For carrying, a folding table is locked by a hand-operated bolt that slides across a batten 18 mm thick. Measure along the bolt from the batten's face on the knob side.

- Guide: 12.3 mm hole through the batten, with an O-ring of 2 mm cord that grips a 12 mm shank.
- Table open: the bolt must enter a 13 mm hole that starts at 62.25 mm and ends at 73.25 mm.
- Table folded: it enters a similar hole from 19.25 to 30.25 mm.
- Drawn: its nose must not stand out of the batten.
- A 3 mm pin crosses the guide at mid-thickness, its near side 4.2 mm from the bolt's axis. It must keep the bolt from coming out.
- The table's top is 18 mm above the axis; fingers work below it.
- Load when the open table is lifted: about 70 N, vertical, at the far hole.
- Indoor use, bare hands. One per table, 1,500 a year.

The open position sets the length. A 72 mm shank enters the far hole by 9.75 mm and stops 1.25 mm short of its floor, so the neck's shoulder lands on the batten first. The 12 mm diameter suits the guide and ring.

The load acts 44 mm beyond the batten: 70 N x 44 mm = 3.1 Nm, about 19 MPa with the flat cut away. Sheesham takes that, and it can be turned from dowel stock with no tooling.

A flat 2 mm deep and 58 mm long passes the pin. Its end meets the pin when the bolt has been drawn 54.5 mm, with the nose 0.5 mm inside the batten. The flat also keeps the bolt from turning.

A 24 mm knob leaves 6 mm below the top, and an 8 mm long neck gives the fingertips something to pull behind. The nose has a 2 mm chamfer to find its holes.

The model, in OpenSCAD:

```openscad
// Bolt.

$fn = 96;

THICK = 18;
CHAMFER = 0.5;
PLAY = 0.75;                        // between the pin and the flat's near end, with the bolt pushed home
BOLT_D = 12;
BOLT_L = 72;
BOLT_NOSE = 2;
NECK_D = 16;
NECK_L = 8;
KNOB_D = 24;
KNOB_L = 8;
KNOB_CHAMFER = 1;
FLAT_DEPTH = 2;
PIN_D = 3;
BOLT_DRAWN = BOLT_L - THICK + CHAMFER;   // the nose is just inside the guide
FLAT_X = BOLT_D / 2 - FLAT_DEPTH;

// The middle and the length of the flat on a bolt that is drawn so far.
function bolt_flat(drawn) = [(THICK + drawn - PLAY) / 2, drawn + PIN_D + PLAY];

module bolt(length, drawn) {
    flat = bolt_flat(drawn);
    flat_z = flat[0];
    flat_l = flat[1];

    difference() {
        rotate_extrude()
            polygon([
                [0, -NECK_L - KNOB_L],
                [KNOB_D / 2 - KNOB_CHAMFER, -NECK_L - KNOB_L],
                [KNOB_D / 2, -NECK_L - KNOB_L + KNOB_CHAMFER],
                [KNOB_D / 2, -NECK_L - KNOB_CHAMFER],
                [KNOB_D / 2 - KNOB_CHAMFER, -NECK_L],
                [NECK_D / 2, -NECK_L],
                [NECK_D / 2, 0],
                [BOLT_D / 2, 0],
                [BOLT_D / 2, length - BOLT_NOSE],
                [BOLT_D / 2 - BOLT_NOSE, length],
                [0, length]
            ]);

        translate([FLAT_X + BOLT_D / 2, 0, flat_z])
            cube([BOLT_D, BOLT_D, flat_l], center = true);
    }
}

bolt(length = BOLT_L, drawn = BOLT_DRAWN);
```
